We need the moving half of a downward-folding arm hinge for a multirotor. The datum is the plane where the two halves meet, with heights from the arm's axis.

The arm tube, 23 mm bore, starts 25 mm outboard and is bonded on; an M3 set screw from below must locate it at 40 mm. The pin is 6 mm, 25 mm below the axis. It runs through a fork with a 13.25 mm slot, which also holds two 1 mm washers and 0.25 mm of play. The slot's floor is 8 mm inboard of the pin and is the stop at 90 degrees.

A hood on the fixed half passes over this part, its underside 17.3 mm up, with a 3 mm fillet at its root. From it a sprung 4 mm tapered plunger reaches down to 14.5 mm, 7.5 mm outboard. Swinging the arm up must lift it and let it drop in by itself.

Two leads with 16.2 x 5.6 mm plugs thread through. Thrust is 50 N, 260 mm outboard. Quantity: 400 a year.

Thrust gives 13 N m about the pin and presses this half's face against the fixed one, so I keep that face flat as high as I can, to 39 mm above the pin.

It is milled from 7075. The lug is 11 mm wide, which fills the slot with its washers and play. Its belly lies 8 mm below the pin and meets the slot's floor at 90 degrees. A 22.8 x 40 mm spigot takes the tube, with a tapped hole from below for the set screw, and its 19 mm bore passes the plugs one at a time.

The top edge is a 25 degree ramp, 2 mm high, that pushes the plunger up as the arm closes. A small bevel at the ramp's foot clears the hood's fillet; without it the halves would meet there and not on their faces. The catch hole is 4.5 mm wide and 3 mm deep, centred at 7.8 mm. The plunger's taper therefore bears only on the inner side and draws the joint shut. Under the hole, 2.75 mm of metal remain above the wire way.

CAD program (build123d, mm):

```python
"""Outer joint."""

import math
from build123d import *

DOWN = (Align.CENTER, Align.CENTER, Align.MAX)
M3 = 3
TUBE_D, TUBE_WALL = 25, 1
OUTER_L = 25
JOINT_W, JOINT_TOP, JOINT_BOTTOM, JOINT_BEVEL = 30, 17, -15, 5
SPIGOT_L, SPIGOT_BORE, SPIGOT_PIN, BOND_LINE = 40, 19, 15, 0.1  # each tube is bonded over a spigot
SPIGOT_D = TUBE_D - 2 * (TUBE_WALL + BOND_LINE)
WEB, LEAD_IN, WIRE_BORE, WIRE_EDGE = 3, 0.5, 22.5, 0.7
OUTER_UNDERCUT = 8
OUTER_HEEL = (10, -18)
HINGE_Z, HINGE_D, KNUCKLE_R, ROOT_FILLET = -25, 6, 7.5, 3
LUG_W = 11
BELLY = 8
HOOD_W = 11
LATCH_X = 7.5
RAMP_ANGLE, RAMP_RISE = 25, 2  # ramp, plunger and the plunger's bore are greased, the hinge washers stay dry
TOE_W, TOE_Z = 0.5, 14  # a bevel at the ramp's foot clears the fillet under the hood, so that the halves meet on their flat faces
NOSE_D = 4
CATCH_D, CATCH_DEPTH, CATCH_DRAW = 4.5, 3, 0.05  # the hole is set outward, so that the taper of the plunger's nose seats as it drops home
CATCH_X = LATCH_X + (CATCH_D - NOSE_D) / 2 + CATCH_DRAW  # the nose bears on the hole's inner side only


def joint_section(belly_width, bottom_bevel, hood):
    """The joint seen along the arm."""
    half, far = JOINT_W / 2, 2 * JOINT_W
    side = [(belly_width / 2, -far), (belly_width / 2, JOINT_BOTTOM), (half - bottom_bevel, JOINT_BOTTOM), (half, JOINT_BOTTOM + bottom_bevel), (half, JOINT_TOP - JOINT_BEVEL), (half - JOINT_BEVEL, JOINT_TOP)]
    side += [(HOOD_W / 2, JOINT_TOP), (HOOD_W / 2, far)] if hood else []
    with BuildSketch(mode=Mode.PRIVATE) as section:
        Polygon(*side, *[(-y, z) for y, z in reversed(side)], align=None)
    return section.sketch


def outer_joint_profile():
    slope = math.tan(math.radians(RAMP_ANGLE))
    ramp, toe = RAMP_RISE / slope, JOINT_TOP - RAMP_RISE + TOE_W * slope
    with BuildSketch(mode=Mode.PRIVATE) as profile:
        Polygon((TOE_W, toe), (0, TOE_Z), (0, HINGE_Z - KNUCKLE_R), (KNUCKLE_R / 2, HINGE_Z - BELLY), (OUTER_L - OUTER_HEEL[0], HINGE_Z - BELLY), (OUTER_L, OUTER_HEEL[1]),
                (OUTER_L, JOINT_TOP), (ramp, JOINT_TOP), align=None)
        with Locations((0, HINGE_Z)):
            Circle(KNUCKLE_R)
        fillet(profile.vertices().sort_by_distance((0, HINGE_Z + KNUCKLE_R))[0], ROOT_FILLET)
    return profile.sketch


def spigot(shoulder):
    """The spigot of a joint half that runs toward +x."""
    r, end = SPIGOT_D / 2, shoulder + SPIGOT_L
    with BuildPart(mode=Mode.PRIVATE) as part:
        with BuildSketch():
            Polygon((shoulder, 0), (end, 0), (end, r - LEAD_IN), (end - LEAD_IN, r), (shoulder, r), align=None)
        revolve(axis=Axis.X)
    return part.part


def joint_hollows(shoulder):
    """Wire way and hinge hole of a joint half that runs toward +x."""
    r, wide, floor, end = SPIGOT_BORE / 2, WIRE_BORE / 2, shoulder - WEB, shoulder + SPIGOT_L
    with BuildPart(mode=Mode.PRIVATE) as hollow:
        with BuildSketch():
            Polygon((-1, 0), (end, 0), (end, r + LEAD_IN), (end - LEAD_IN, r), (floor + LEAD_IN, r), (floor, r + LEAD_IN), (floor, wide), (WIRE_EDGE, wide), (-1, wide + WIRE_EDGE + 1), align=None)
        revolve(axis=Axis.X)
        with Locations((0, 0, HINGE_Z)):
            Cylinder(HINGE_D / 2, 2 * JOINT_W, rotation=(90, 0, 0))
    return hollow.part


with BuildPart() as joint:
    with BuildSketch(Plane.XZ):
        add(outer_joint_profile())
    extrude(amount=JOINT_W / 2, both=True)
    with BuildSketch(Plane.YZ):
        add(joint_section(LUG_W, OUTER_UNDERCUT, hood=False))
    extrude(amount=JOINT_W, both=True, mode=Mode.INTERSECT)
    add(spigot(OUTER_L))
    add(joint_hollows(OUTER_L), mode=Mode.SUBTRACT)
    with Locations((OUTER_L + SPIGOT_PIN, 0)):
        Cylinder(M3 / 2, TUBE_D, align=DOWN, mode=Mode.SUBTRACT)
    with Locations((CATCH_X, 0, JOINT_TOP)):
        Hole(CATCH_D / 2, CATCH_DEPTH)

result = joint.part
```
